- A gearbox on a sliding steel plate is drawn forward to tighten a drive chain. This part takes the pull of the draw screw.
- Datum: the slide's top face, and the gearbox's output axis.
- It stands on the slide's top, in line with the gearbox's middle. The gearbox's foot ends 86 ahead of the axis and the slide 140 ahead. The foot is 10 thick; above it, up to the screw's height and beyond, the gearbox's case ends 78 ahead.
- Draw screw: M10 × 65, 53.9 above the slide. Its head bears on a fixed wall whose front face is 163 ahead; the slide moves up to 15 toward that wall.
- The motor's underside is 106 above the slide.
- Load: 1 kN along the screw, only while adjusting. In work, four other screws clamp the slide.
- Inside a closed, dry tub.
- 200 a year.

The lug is a short upright cantilever with a thread near its top. I cut it from 12 mm S235 plate, so the M10 thread has more than one diameter of length and needs no nut, and weld it to the slide.

It stands with its rear face 100 ahead of the output axis. That leaves 14 mm to the gearbox's foot, and the 65 mm screw fills the whole thread from the start. With the slide 15 mm forward, the screw's tip stands 17 mm behind the lug: high above the foot, and 5 mm short of the gearbox's case.

Bending is greatest at the base, so the plate is 40 wide there and tapers to 28 at the top. At 1 kN the base sees 54 N m / 960 mm³ = 56 MPa. It would yield at about 4.2 kN, so the clamping screws must be tight before the machine drives.

Above the screw's axis I leave 14 mm of plate, 9 mm of it above the thread, which makes the lug 68 high and well clear of the motor. Laser cutting gives the outline; the thread is drilled and tapped in a jig.

The model, in FreeCAD:

```python
"""Chain adjuster lug. Stands on the slide; x is down, z runs forward from the rear face, 100 ahead of the output axis."""

import math
import FreeCAD as App
import Part
from FreeCAD import Vector

DECK_Z = 365
HEAVY_T = 12  # plate that carries the chain's pull or an M10 thread
SPROCKET_X = -713
SPROCKET_Z = 148
CHAIN_ANGLE = 45.7
CHAIN_C = 369


def along_chain(distance, angle):
    a = math.radians(angle)
    return SPROCKET_X + distance * math.cos(a), SPROCKET_Z + distance * math.sin(a)


OUTPUT_Z = along_chain(CHAIN_C, CHAIN_ANGLE)[1]
BOX_FOOT = 86
SLIDE_T = 8
SLIDE_Z = OUTPUT_Z - BOX_FOOT - SLIDE_T
LUG_W = 40
LUG_EDGE = 14
LUG_SCREW_Z = DECK_Z + 15

screw = LUG_SCREW_Z - SLIDE_Z - SLIDE_T
end = -screw - LUG_EDGE
corners = [
    Vector(0, -LUG_W / 2, 0),
    Vector(0, LUG_W / 2, 0),
    Vector(end, LUG_EDGE, 0),
    Vector(end, -LUG_EDGE, 0),
]
lug = Part.Face(Part.makePolygon(corners + corners[:1])).extrude(Vector(0, 0, HEAVY_T))

# upright edges at the narrow end
end_edges = [
    e for e in lug.Edges
    if abs(e.CenterOfMass.x - end) < 0.01 and abs(e.CenterOfMass.z - HEAVY_T / 2) < 0.01
]
lug = lug.makeFillet(8, end_edges)
lug = lug.cut(Part.makeCylinder(10 / 2, HEAVY_T + 2, Vector(-screw, 0, -1)))

result = lug
Part.show(result)
```
